An air gripper's piston needs a soft stop at the end of its opening stroke. The space for it is a neck on the rod, 13 mm in diameter and 3 mm long, between a flat ring of 21 mm diameter and a shoulder of 13.92 mm. The end wall that it strikes is flat from 14.6 mm outward to the cylinder wall at 25 mm. At 7 bar the piston pushes with 344 N, three times a second, between 5 and 60 °C. For the return stroke air enters outside the stop, and it must act at once on the whole annulus down to the rod. Assemblers should not have to check which way round it goes. 10,000 are needed a year.

The part has to take repeated blows and spring back, which suits polyurethane. It is injection moulded in TPU, so the vents cost no extra operation.

The ring is 3 mm high with a 13 mm bore, so it fills the neck and the shoulder keeps it there. Its 18.5 mm outside gives about 94 mm² of contact with the end wall, or 344/94 = 3.7 MPa at full pressure. That leaves 3.25 mm all round in which to bulge.

Seated flat, it would shut the air out of everything inside 18.5 mm. At 5 bar the return stroke would start with 111 N instead of 169 N. A vent 2 mm wide and 0.6 mm deep therefore crosses each face. The two lie at right angles, so they never thin the same place, and the ring works either way up.

The vents let air through to the rod, but not under the 94 mm² that touch the end wall. At 5 bar that costs 94 × 0.5 = 47 N, so the return stroke starts with 122 N, and the full 169 N acts only once the ring lifts. The demand for the whole annulus at once is therefore missed. Before the part is made, both faces have to be crowned by about 0.1 mm, with the ring still 3 mm high at the crest. As the opening push dies away, the contact then shrinks to a line and air follows it in, so that the return stroke starts with practically the full 169 N. The crest is pressed harder than 3.7 MPa, so crowned samples have to be run at 7 bar first, and their starting force measured.

The model, in build123d:

```python
"""Bumper."""

from build123d import *

BORE = 25
BUMPER_D, BUMPER_H = 18.5, 3
VENT_W, VENT_DEPTH = 2, 0.6  # lets air inside the seated bumper
ROD_NECK_D = 13
ON = (Align.CENTER, Align.CENTER, Align.MIN)

with BuildPart() as bumper:
    Cylinder(BUMPER_D / 2, BUMPER_H, align=ON)
    Hole(ROD_NECK_D / 2)
    # A vent across each face, so that it goes on either way up
    with Locations((0, 0, 0), Location((0, 0, BUMPER_H), (0, 0, 90))):
        Box(BORE, VENT_W, 2 * VENT_DEPTH, rotation=(0, 0, 45), mode=Mode.SUBTRACT)

result = bumper.part
```
